This is the left side of a display lizard's trunk skin, scaled, weatherproof and able to breathe; 20 are needed a year. It spans 1,165 mm between the chest and rump pieces, meets its mirror image along the back, and leaves an opening 150 wide from the middle, up to 480 above the floor, for a belly cover. Steel hoops lie 25 inside the sculpted surface, at 110, 320, 700 and 1,010 from the front edge, and a foam pad 260 long and 150 high, centred at 510 and 690 above the floor, has its outer face 320 from the middle plane. Fifteen times a minute the pad swings out 5° about a lengthwise axis 876 above the floor and 265 out, with 50 Nm at hand to bend the skin.

The skin must be firm on the hoops yet yield where the pad pushes. I mould it in soft foam between a scaled cavity and a core, so the scales and folds come with the shape, and brush it with coloured silicone against rain.

The general wall is 26 mm, so the hoops sink 1 mm into it and can be glued. Round the pad the core leaves only about 6 mm, over a window 765 long and 540 high. Bending stiffness falls with the cube of thickness, here by (26/6)³ = 81. The two middle hoops pass 19 mm behind this thin panel, while the outer two hold its surroundings.

A thin panel alone would show the pad's outline. So a thick seat, 290 × 180, is left floating in the window. It is 15 mm larger than the pad all round, and its flat back touches the pad at 320 mm. The belly edge is cut back at 150.5, for 0.5 mm of play at the cover.

The model, in CadQuery:

```python
"""Left flank hide. x runs out from the middle plane, y runs back with the front edge at y = 370, and z runs up from the floor."""

import cadquery as cq
from math import cos, dist, exp, hypot, radians, sin

TRUNK_ROWS = [(-140, 542, 1008, 790, 191, 2.1, 2.2), (-115, 522, 1014, 790, 198, 2.1, 2.2), (-30, 466, 1016, 785, 204, 2.1, 2.2),
              (80, 402, 1026, 770, 224, 2.2, 2.2), (200, 378, 1044, 750, 252, 2.3, 2.2), (350, 356, 1062, 730, 292, 2.2, 2.2),
              (550, 304, 1078, 700, 332, 2.2, 2.2), (800, 288, 1086, 690, 366, 2.2, 2.25), (1050, 298, 1080, 690, 370, 2.2, 2.3),
              (1300, 326, 1054, 690, 346, 2.3, 2.4), (1540, 360, 1000, 685, 304, 2.3, 2.4), (1780, 380, 895, 640, 228, 2.2, 2.2)]
WART = (9, 15)
DEWLAP_WARTS = [(162, -233, 685), (103, -205, 598), (137, -166, 622), (140, -97, 590), (183, -25, 637), (215, 82, 667),
                (50, -105, 522), (138, 0, 530), (80, -32, 485), (180, 73, 538), (178, 181, 488), (112, 90, 438)]
TRUNK_FOLDS = [(-9, 26, [(110, -55, 975), (185, -20, 880), (204, -10, 740), (180, 0, 600)]),
               (15, 20, [(90, 30, 1005), (165, 55, 950), (205, 80, 885), (220, 65, 745), (205, 45, 630), (170, 20, 540)]),  # neck fold
               (15, 19, [(215, 70, 680), (218, 140, 575), (205, 215, 495)]),
               (-10, 20, [(222, 115, 860), (228, 115, 745), (236, 170, 630), (236, 260, 540)]),
               (12, 24, [(242, 165, 700), (245, 215, 850), (255, 345, 915), (300, 490, 865)]),  # over the shoulder blade
               (34, 72, [(285, 350, 790), (292, 360, 720)]),  # shoulder blade
               (-13, 16, [(268, 235, 700), (270, 270, 810), (272, 355, 865), (296, 445, 820)]),
               (-13, 16, [(272, 235, 680), (288, 310, 760), (298, 420, 805)]),
               (-12, 34, [(305, 545, 865), (348, 680, 750), (360, 820, 650)]),
               (13, 45, [(358, 760, 590), (366, 950, 610), (362, 1150, 690), (340, 1290, 790)]),  # rib cage
               (-11, 26, [(325, 740, 505), (345, 1000, 535), (358, 1160, 610)]),
               (-9, 24, [(285, 800, 435), (310, 1080, 465), (330, 1220, 530)]),
               (13, 24, [(350, 1310, 640), (330, 1370, 790), (295, 1500, 870), (262, 1660, 830)]),  # over the thigh
               (20, 34, [(40, -110, 525), (80, -20, 485), (115, 110, 425), (150, 230, 415), (195, 255, 470)]),  # dewlap
               *((*WART, [spot]) for spot in DEWLAP_WARTS),
               (-8, 14, [(156, -153, 918), (184, -106, 881), (200, -82, 814), (194, -90, 715)]),  # crease of the neck
               *((6, 15, [(-60, y, z - 9), (0, y, z), (70, y, z - 12), (125, y + 10, z - 45)]) for y, z in ((-225, 1000), (-160, 1006), (-95, 1015))),  # wrinkles of the nape
               (-16, 28, [(60, 320, 374), (160, 315, 420), (215, 305, 490)]),
               (10, 22, [(120, -90, 570), (160, 10, 540), (185, 130, 520)]),
               (6, 40, [(0, 200, 1044), (0, 800, 1092), (0, 1300, 1058), (0, 1700, 930)])]  # backbone
TRUNK_SCALES = (22, 30)
SCALE_RISE, SCALE_SCATTER = 0.1, 0.13  # as shares of a scale's size
SCALE_FADE = (0.3, 2.7)  # scales are lower at a parting, so that they leave the mould: their share there, and how fast it grows
CHEST_END, RUMP_START = 370, 1535  # glued seams of the hide
COVER_HALF = 150
COVER_TOP = 480
COVER_GAP = 0.5
HIDE_WALL = 26
RIB = (12, 2)
TRUNK_HOOPS = (30, 200, 480, 690, 1070, 1380, 1595)
HOOP_CORNERS = (0, 25, 50, 77, 103, 130, 155, 180)
EMBED = 1
FLANK_AT = (265, 880, 876)
FLANK_SPAN = 260
FLANK_PAD, PAD_Z, PAD_RIM = (50, FLANK_SPAN, 150), 690, 15  # a foam block on the ribs spreads their push; its seat in the hide is larger by the rim
PAD_SEAT = FLANK_AT[0] + RIB[0] / 2 - EMBED + FLANK_PAD[0]
PANEL_ENDS, PANEL_LEVELS, PANEL_WALL = (525, 1290), (365, 905), 6  # round the pad the flank is thin, and stands clear of the hoops


def pairwise(items):
    return zip(items, items[1:])


def between(rows, u):
    """The row at u, on curves that pass through the given rows and never overshoot them."""
    k = min(max(sum(r[0] <= u for r in rows) - 1, 0), len(rows) - 2)
    step = rows[k + 1][0] - rows[k][0]
    t = (u - rows[k][0]) / step

    def slope(j, i):
        rates = [(b[i] - a[i]) / (b[0] - a[0]) for a, b in pairwise(rows[max(j - 1, 0):j + 2])]
        return 2 * rates[0] * rates[-1] / (rates[0] + rates[-1]) if rates[0] * rates[-1] > 0 else 0

    return (u, *((1 + 2 * t) * (1 - t) ** 2 * rows[k][i] + t * (1 - t) ** 2 * step * slope(k, i)
                 + t * t * (3 - 2 * t) * rows[k + 1][i] + t * t * (t - 1) * step * slope(k + 1, i) for i in range(1, len(rows[0]))))


def girth(row, angle, inset=0):
    """The point (out, along, across) of a row's half outline, from 0 at its high end to 180 degrees at its low end."""
    u, low, high, mid, reach, n_low, n_high = row
    c, s = cos(radians(angle)), sin(radians(angle)) * (0 < angle < 180)
    span, n = (high - mid, n_high) if c > 0 else (mid - low, n_low)
    r = (abs(c) ** n + s ** n) ** (-1 / n)
    return (reach - inset) * r * s, u, mid + (span - inset) * r * c


def spread(lengths, shares):
    """Where these shares of the whole fall on a chain of steps, as shares of the number of steps."""
    run = [0]
    for length in lengths:
        run.append(run[-1] + length)
    places = [(min(sum(r <= f * run[-1] for r in run), len(lengths)) - 1, f * run[-1]) for f in shares]
    return [(k + (s - run[k]) / lengths[k]) / len(lengths) for k, s in places]


def relief(point, folds):
    """How far the folds (height, width, path) lift the skin at a point. A fold of several points fades toward its ends."""
    lift = 0
    for height, width, path in folds:
        nearest, along = dist(point, path[0]), 0.5
        for k, (a, b) in enumerate(pairwise(path)):
            if dist(point, a) < dist(a, b) + 2.5 * width:
                t = min(max(sum((p - i) * (j - i) for p, i, j in zip(point, a, b)) / dist(a, b) ** 2, 0), 1)
                gap = dist(point, [i + t * (j - i) for i, j in zip(a, b)])
                if gap <= nearest:
                    nearest, along = gap, (k + t) / (len(path) - 1)
        lift += height * exp(-(nearest / width) ** 2) * min(1, 0.5 + 3 * along, 3.5 - 3 * along)
    return lift


def closed(*patches):
    """The solid that these patches of flat faces shut in."""
    shells = [cq.Shell.makeShell([cq.Face.makeFromWires(cq.Wire.makePolygon(corners, close=True)) for corners in patch]) for patch in patches]
    return cq.Workplane(obj=cq.Solid.makeSolid(cq.Shell.makeShell(shells) if len(shells) > 1 else shells[0]))


def scaled_half(rows, pitch, span, folds):
    """Half a body, lofted through rows on a flat parting and covered with scales: staggered rings of low, mostly six-sided points.
    pitch: the scales' size at the first and the last row; span: the stretch that is built."""
    start, end = span
    size = lambda f: pitch[0] + (pitch[1] - pitch[0]) * (start + (end - start) * f - rows[0][0]) / (rows[-1][0] - rows[0][0])
    fine = [[girth(row, a) for a in (0, 45, 90, 135, 180)] for row in (between(rows, start + (end - start) * k / 400) for k in range(401))]
    steps = [sum(map(dist, a, b)) / 5 / (0.87 * size(k / 400)) for k, (a, b) in enumerate(pairwise(fine))]
    count = 2 * max(round(sum(steps) / 2), 1)
    points, rings, crowned = [], [], []
    for k, f in enumerate(spread(steps, [k / count for k in range(count + 1)])):
        row = between(rows, start + (end - start) * f)
        arcs = [dist(girth(row, a), girth(row, a + 3)) for a in range(0, 180, 3)]
        n = max(round(sum(arcs) / size(f)), 2)
        shares = [0, *((j + 1 - k % 2 / 2 + SCALE_SCATTER * sin(j * j + 7 * k) * (0 < k < count)) / n for j in range(n - 1 + k % 2)), 1]
        rings.append(range(len(points), len(points) + len(shares)))
        points += [girth(row, round(180 * share, 6)) for share in spread(arcs, shares)]
        crowned += [0 if k % 2 and share in (0, 1) else SCALE_RISE * min(size(f), sum(arcs) / n) for share in shares]
    meshes = []
    for a, b in pairwise(rings):
        i, j = a[0], b[0]
        while i < a[-1] or j < b[-1]:
            on_a = j == b[-1] or i < a[-1] and dist(points[i + 1], points[j]) < dist(points[i], points[j + 1])
            meshes.append((i, i + 1, j) if on_a else (i, j + 1, j))
            i, j = i + on_a, j + (not on_a)
    normals = [(0, 0, 0)] * len(points)
    for mesh in meshes:
        p, q = ([c - o for c, o in zip(points[i], points[mesh[0]])] for i in mesh[1:])
        for i in mesh:
            normals[i] = [n + p[k - 2] * q[k - 1] - p[k - 1] * q[k - 2] for k, n in enumerate(normals[i])]
    sides, ends = [[ring[k] for ring in rings] for k in (0, -1)], {*rings[0], *rings[-1]}

    def lifted(corners, height=0):
        point, way = ([sum(of[i][k] for i in corners) / len(corners) for k in range(3)] for of in (points, normals))
        height *= min(1, SCALE_FADE[0] + max(way[0], 0) / hypot(*way) * SCALE_FADE[1])
        height = (height + relief(point, folds)) / hypot(*way)
        free = (point[0] > 0, not ends.issuperset(corners), True)
        return tuple(p + w * height * f for p, w, f in zip(point, way, free))

    crowns = [lifted([i], height) for i, height in enumerate(crowned)]
    valleys = {edge: middle for mesh, middle in zip(meshes, map(lifted, meshes)) for edge in pairwise(mesh + mesh[:1])}
    rims = {edge: lifted(edge) for ring in (rings[0], rings[-1]) for edge in pairwise(ring)}
    scales = [[] for _ in points]
    for (a, b), left in valleys.items():
        right = valleys.get((b, a)) or rims.get((a, b)) or rims.get((b, a))
        if not right:
            scales[a].append((crowns[a], crowns[b], left))
        else:
            scales[a] += [(crowns[a], right, left)] + [(crowns[b], left, right)] * ((b, a) not in valleys)
    caps = [[crowns[ring[0]], *(p for a, b in pairwise(ring) for p in (rims[a, b], crowns[b]))] for ring in (rings[0], rings[-1])]
    return closed(*([face for i in ring for face in scales[i]] for ring in rings), [*caps, [crowns[i] for i in sides[0] + sides[1][::-1]]])


def room(rings):
    """The hollow inside the foam, which runs straight from ring to ring as it does when wrapped on a cage."""
    walls = [face for a, b in pairwise(rings) for (p, q), (r, s) in zip(pairwise(a + a[:1]), pairwise(b + b[:1])) for face in ((p, q, s), (p, s, r))]
    return closed([rings[0], rings[-1], *walls])


def past_parting(points):
    return [*points, (-5, *points[-1][1:]), (-5, *points[0][1:])]


RING_ANGLES = (*(a for p, q in pairwise(HOOP_CORNERS) for a in (p, (p + q) / 2)), 180)


def hoop_ring(rows, u, wall):
    """A ring of the hollow that lies on a hoop."""
    points = [girth(between(rows, u), a, wall) for a in HOOP_CORNERS]
    return past_parting([(on_line([*zip(HOOP_CORNERS, (p[0] for p in points))], a), u,
                          on_line([*zip(HOOP_CORNERS, (p[2] for p in points))], a)) for a in RING_ANGLES])


def block(low, high):
    return cq.Workplane("XY").box(*(b - a for a, b in zip(low, high)), centered=False).translate(low)


def on_line(line, y):
    (y0, z0), (y1, z1) = next(pair for pair in pairwise(line) if y <= pair[1][0])
    return z0 + (z1 - z0) * (y - y0) / (y1 - y0)


def make_flank_hide():
    """The ribs' pad pushes on a thick seat, which floats in a thin panel."""
    body = scaled_half(TRUNK_ROWS, TRUNK_SCALES, (CHEST_END, RUMP_START), TRUNK_FOLDS)
    trunk_room = room([hoop_ring(TRUNK_ROWS, y, HIDE_WALL) for y in TRUNK_HOOPS])
    rows = [between(TRUNK_ROWS, y) for y in range(PANEL_ENDS[0] - 10, PANEL_ENDS[1] + 30, 30)]
    liner = room([past_parting([girth(row, a, PANEL_WALL - relief(girth(row, a), TRUNK_FOLDS)) for a in range(48, 166, 3)]) for row in rows])
    window = block((100, PANEL_ENDS[0], PANEL_LEVELS[0]), (500, PANEL_ENDS[1], PANEL_LEVELS[1]))
    seat = (cq.Workplane("YZ", origin=(PAD_SEAT, FLANK_AT[1], PAD_Z))
            .rect(*(size + 2 * PAD_RIM for size in FLANK_PAD[1:])).extrude(200))
    belly_window = block((-5, CHEST_END - 40, 200), (COVER_HALF + COVER_GAP, RUMP_START + 40, COVER_TOP))
    hollows = trunk_room.cut(seat).solids().add(liner.intersect(window).cut(seat).solids()).add(belly_window)
    return body.cut(hollows, clean=False)


result = make_flank_hide()
```
